This is the hub of a four-arm spraying drone, 400 a year, used in rain and spray. Datum: centre, on the arm axes; y to the nose, z up.

- Arms: four 39.9 mm tubes at 45° to x and y, inner ends at radius 70. Upright bolts cross them at radius 96 (M4) and 148 (5 mm fitted). Each arm lifts 175 N at radius 700.
- Legs, at z −41: four M4 screws each, ±13 by ±19 about (±110, ±70).
- Canopy, at z 27: M3 at (±74, ±142), (±124, ±66). Its edge bears on a foam gasket, 2.7 mm wide, along the outside of the rim.
- Deck, at z 27: M3 at (±22, ±104), (±68, ±20).
- Power board, 104 across flats, at z −13: four M3 on radius 44, on the x and y axes.
- Underneath: M3 at (±16, 146) for a camera and (±16, 80) for a fuse; a central 35 mm cable grommet; a duckbill drain valve for a 4 mm hole, which lets water out and no spray in.
- Nose wall: two 6.35 mm antenna studs at x ±42, z 8.

Water that gets in at the power board must drain.

Each arm brings about 94 N m to the mouth of its socket, so the body must be deep and tied across the middle. I mould it in PA6-GF30, which gives sockets, ribs and bosses in one piece.

A 2.4 mm web lies on the arm axis, with ribs above and below that thin to 1.6 mm at their edges. The sockets are about 95 mm long. If the reactions act two thirds of that apart, the inner one is about 1.5 kN and the outer one, which also bears the lift, about 1.7 kN. Ribs carry them to an octagonal well, 124 mm across flats, which also houses the board. Spokes under the web share the pull on the well's floor.

Slides core the sockets; drilling then brings them to 40 mm, and the fitted-bolt holes are reamed. Screw bosses are cored from behind to keep walls even, and take heat-set inserts. The 4 mm rim carries a 3.5 mm lip that guides the canopy and dams water. A 4 mm hole drains the well.

The part in CadQuery (millimetres):

```python
"""Centre body."""

import math
import cadquery as cq

ARM_Z = 524
DRAFT = 1
CLEAR = {3: 3.4, 4: 4.5, 5: 5.5}
INSERT_HOLE = {3: 4, 4: 5.6}  # for heat-set inserts
PLAN = ((60, 173), (145, 88), (122, 0))  # a quarter of the rim
RIM_Z, KEEL_Z, BODY_WALL, WEB = 27, -41, 2.6, 2.4
RIM_WALL, LIP_IN, LIP_H = 4, 2.8, 3.5  # above the web the wall carries a lip, which seats the gasket, guides the canopy and dams what passes
WELL_R, WELL_FLOOR, SOCKET_END, SOCKET_D = 62, -38.4, 70, 45.4
RIB, RIB_TOP, CROSS_RIBS = 1.6, 24, ((105, 62), (132, 75.4))  # along and across the arm to each rib's bend
SPOKE_OFFSET = 25  # under the web, a spoke on each side of the four middle ribs shares their pull on the well's floor
ARM_BOLT_X, FITTED_BOLT_X, ARM_BOSS_Z, FITTED_BOSS_Z = 96, 148, (-30, 23), (-28, 23)
FINS, FIN_PITCH, FIN_CHAMFER = 11, 8, 10
CANOPY_SCREWS = ((74, 142), (124, 66))
DECK_SCREWS = ((22, 104), (68, 20))
BOARD_Z = -13
BOARD_SCREW_R = 44
INLET_AT = (0, 0)
INLET_D = 35
DRAIN_D = 4
DRAIN_AT = (-24, -24)
FUSE_SCREW = (16, 80)
STUB_X, STUB_Z = 42, 8
CAMERA_SCREW = (16, 146)
CREASE_R = 3
TUBE_D = 40
CLOCK_D = 5
SKID_X = 288
SKID_Z = 20
LEG_Y = 70
LEG_LEAN = 21
LEG_TOP = (ARM_Z + KEEL_Z - SKID_Z) / math.cos(math.radians(LEG_LEAN))
LEG_X = SKID_X - LEG_TOP * math.sin(math.radians(LEG_LEAN))
LEG_SCREW = (13, 19)


def sin(angle):
    return math.sin(math.radians(angle))


def cos(angle):
    return math.cos(math.radians(angle))


def tan(angle):
    return math.tan(math.radians(angle))


def polar(radius, angle):
    return radius * cos(angle), radius * sin(angle)


def four(x, y):
    return [(x, y), (-x, y), (-x, -y), (x, -y)]


def prism(corners, plane, length):
    """A straight bar whose section has these corners (u, v) on the plane."""
    return cq.Workplane(plane).polyline(corners).close().extrude(length).val()


def tapered(wire, height, draft):
    """A drafted block on a level wire; it narrows toward its end."""
    end = wire.offset2D(-abs(height) * tan(draft), "intersection")[0]
    return cq.Solid.makeLoft([wire, end.moved(cq.Location(cq.Vector(0, 0, height)))])


def rod(d, start, end, draft=0):
    """A round bar; with draft it narrows toward its end."""
    start = cq.Vector(start)
    way = cq.Vector(end) - start
    if draft:
        return cq.Solid.makeCone(d / 2, d / 2 - way.Length * tan(draft), way.Length, start, way)
    return cq.Solid.makeCylinder(d / 2, way.Length, start, way)


def drilled(d, mouth, floor):
    """A socket that ends in the drill's point."""
    way = cq.Vector(floor) - cq.Vector(mouth)
    point = cq.Solid.makeCone(d / 2, 0, d / 2 * tan(31), cq.Vector(floor), way)
    return rod(d, mouth, floor).fuse(point)


def plan(inset, z, radius=0):
    half = [*PLAN, *((x, -y) for x, y in PLAN[1::-1])]
    corners = half + [(-x, -y) for x, y in half]
    wire = cq.Wire.makePolygon([(x, y, z) for x, y in corners[::-1]], close=True)
    if inset:
        inner = wire.offset2D(-inset, "intersection")[0].Vertices()
        inner = sorted(inner, key=lambda v: math.atan2(v.Y, v.X))
        wire = cq.Wire.makePolygon([(v.X, v.Y, z) for v in inner], close=True)
    if radius:
        wire = wire.fillet2D(radius, [v for v in wire.Vertices() if abs(v.Y) > 1])
    return wire


def octagon(r, z=0):
    return cq.Wire.makePolygon([(*polar(r / cos(22.5), 22.5 + 45 * k), z) for k in range(8)], close=True)


def rib(start, end, top=RIB_TOP):
    """A rib through the web, thickest there and drafted both ways."""
    start = cq.Vector(start)
    way = cq.Vector(end) - start
    edge = RIB / 2
    root = edge - KEEL_Z * tan(0.6)
    section = [(-edge, KEEL_Z), (edge, KEEL_Z), (root, 0), (edge, top), (-edge, top), (-root, 0)]
    return prism(section, cq.Plane(origin=start, xDir=cq.Vector(0, 0, 1).cross(way), normal=way), way.Length)


def on_arm(along, across):
    return (along - across) * cos(45), (along + across) * sin(45)


def arm_bolt_holes():
    """Place along the arm and diameter; the fitted bolt's is reamed."""
    return (ARM_BOLT_X, CLEAR[4]), (FITTED_BOLT_X, CLOCK_D)


def leg_screws():
    return [(LEG_X + x, LEG_Y + y) for x, y in four(*LEG_SCREW)]


def body_shell():
    """The outer wall, and the web across it at the height of the arms."""
    return tapered(plan(0, RIM_Z, CREASE_R), KEEL_Z - RIM_Z, 0.7).cut(
        tapered(plan(RIM_WALL, RIM_Z), WEB / 2 - RIM_Z, DRAFT),
        tapered(plan(BODY_WALL + 0.3, KEEL_Z), -WEB / 2 - KEEL_Z, 0.6))


def rim_lip():
    face = cq.Face.makeFromWires(plan(LIP_IN, RIM_Z, 0.8))
    return cq.Solid.extrudeLinear(face, cq.Vector(0, 0, LIP_H), DRAFT).cut(tapered(plan(RIM_WALL, RIM_Z), LIP_H, -DRAFT))


def well():
    return tapered(octagon(WELL_R + 0.6, RIM_Z), WELL_FLOOR - RIM_Z, DRAFT)


def insert_holes(at, top, back, depth):
    """The hole for an M3 insert in a boss, and the core that hollows the boss from behind."""
    way = math.copysign(1, back - top)
    return rod(INSERT_HOLE[3], (*at, top), (*at, top + way * depth)), rod(4.4, (*at, back), (*at, top + way * (depth + 2.5)), DRAFT)


def leg_insert_holes(at):
    """The hole for an M4 insert, cored on up to the web or the arm's socket."""
    across = abs(at[1] - at[0]) * sin(45)
    roof = math.sqrt(max((SOCKET_D / 2 - 0.5) ** 2 - (across - 2) ** 2, WEB ** 2 / 4))
    return rod(INSERT_HOLE[4], (*at, KEEL_Z), (*at, KEEL_Z + 10)), rod(5.4, (*at, KEEL_Z + 10), (*at, -roof), 0.6)


def make_body():
    nose = PLAN[0][1]
    flank = cq.Location(cq.Plane(
        origin=(*PLAN[2], 0),
        xDir=(PLAN[1][0] - PLAN[2][0], PLAN[1][1] - PLAN[2][1], 0),
        normal=(PLAN[1][1], PLAN[2][0] - PLAN[1][0], 0),
    )) * cq.Location(cq.Vector(0, 0, 0), cq.Vector(1, 0, 0), 0.7)
    posts, grille = (*CANOPY_SCREWS, *DECK_SCREWS), nose - 14
    outer, under, inner, _ = leg_screws()
    near, far = (on_arm(*bend) for bend in CROSS_RIBS)
    runs = [((0, WELL_R), (0, grille)), ((WELL_R, 0), (nose, 0)), ((0, grille), (far[0], grille)), ((inner[0], 0), inner, near, (0, near[1])), (inner, (nose, inner[1])),
            (under, far, (far[0], grille)), (outer, (outer[0] + 14, outer[1] + 14))]
    spokes = [((WELL_R, SPOKE_OFFSET), (inner[0], SPOKE_OFFSET)), ((SPOKE_OFFSET, WELL_R), near)]

    # ribs, arm socket and bosses
    frame = [
        *(rib(a, b) for run in runs for a, b in zip(run, run[1:])),
        *(rib((FIN_PITCH * k, grille), (FIN_PITCH * k, nose), 1) for k in range(FINS // 2 + 1)),
        *(rib(a, b, 1) for a, b in spokes),
        rod(SOCKET_D, on_arm(WELL_R - 5, 0), on_arm(nose, 0)),
        *(rod(10.5, on_arm(u, 0), (*on_arm(u, 0), z), DRAFT) for u, ends in ((ARM_BOLT_X, ARM_BOSS_Z), (FITTED_BOLT_X, FITTED_BOSS_Z)) for z in ends),
        *(rod(9, at, (*at, RIM_Z), DRAFT) for at in posts),
        *(rod(11.4, at, (*at, KEEL_Z), 0.6) for at in leg_screws()),
        *(rod(4.2, at, (*at, z), 0.6) for at in (near, far, inner, (far[0], grille)) for z in (KEEL_Z, RIB_TOP)),
        *(rod(9.4, at, (*at, KEEL_Z), DRAFT) for at in (CAMERA_SCREW, FUSE_SCREW)),
    ]
    quarter = frame[0].fuse(*frame[1:]).clean()
    quarter = quarter.intersect(tapered(plan(1, RIM_Z), KEEL_Z - RIM_Z, 0.7)).clean()
    quarter = quarter.fuse(body_shell(), *(tapered(octagon(WELL_R + 3), z, DRAFT) for z in (RIB_TOP, KEEL_Z))).clean()
    corner = cq.Workplane("XY", origin=(0, 0, KEEL_Z)).box(nose, nose + 1, RIM_Z - KEEL_Z, centered=False)
    quarter = quarter.intersect(corner.val()).clean()

    # the chin's chamfer lays a row of fins bare; each flank has a shallow panel
    chin = [(nose + 1, KEEL_Z + FIN_CHAMFER + 2), (nose + 1, KEEL_Z - 1), (nose - FIN_CHAMFER - 2, KEEL_Z - 1)]
    gap = [(-2.9, KEEL_Z - 1), (2.9, KEEL_Z - 1), (2.6, KEEL_Z + FIN_CHAMFER + 1), (-2.6, KEEL_Z + FIN_CHAMFER + 1)]
    panel = [(14, KEEL_Z - 1), (76, KEEL_Z - 1), (66, 12), (24, 12)]
    quarter = quarter.cut(
        well(),
        prism(chin, "YZ", nose),
        *(prism(gap, cq.Plane.named("XZ", (FIN_PITCH * (k + 0.5), nose - 6, 0)), -8) for k in range(FINS // 2)),
        prism(panel, cq.Plane.named("XY", (0, 0, -1.2)), 3).moved(flank),
        drilled(TUBE_D, on_arm(nose + 5, 0), on_arm(SOCKET_END, 0)),
        rod(TUBE_D - 3, on_arm(SOCKET_END, 0), on_arm(WELL_R - 5, 0), DRAFT),
    ).clean()
    quarter = quarter.cut(
        *(rod(d, (*on_arm(u, 0), KEEL_Z), (*on_arm(u, 0), RIM_Z)) for u, d in arm_bolt_holes()),
        *(hole for at in leg_screws() for hole in leg_insert_holes(at)),
        *(hole for at in posts for hole in insert_holes(at, RIM_Z, -WEB / 2, 13)),
        *(hole for at in (CAMERA_SCREW, FUSE_SCREW) for hole in insert_holes(at, KEEL_Z, WEB / 2, 8)),
    ).clean()
    half = quarter.fuse(quarter.mirror("YZ")).clean()

    pillars = [polar(BOARD_SCREW_R, 90 * k) for k in range(4)]
    body = half.fuse(
        half.mirror("XZ"),
        rim_lip(),
        *(rod(9, (*at, WELL_FLOOR), (*at, BOARD_Z), DRAFT) for at in pillars),
    ).clean()
    body = body.cut(
        *(hole for at in pillars for hole in insert_holes(at, BOARD_Z, KEEL_Z, 8)),
        rod(INLET_D, (*INLET_AT, KEEL_Z), (*INLET_AT, WELL_FLOOR)),
        rod(DRAIN_D, (*DRAIN_AT, KEEL_Z), (*DRAIN_AT, WELL_FLOOR)),
        *(rod(6.5, (x, nose - 6, STUB_Z), (x, nose + 1, STUB_Z)) for x in (-STUB_X, STUB_X)),
    ).clean()
    return cq.Workplane(obj=body)


result = make_body()
```
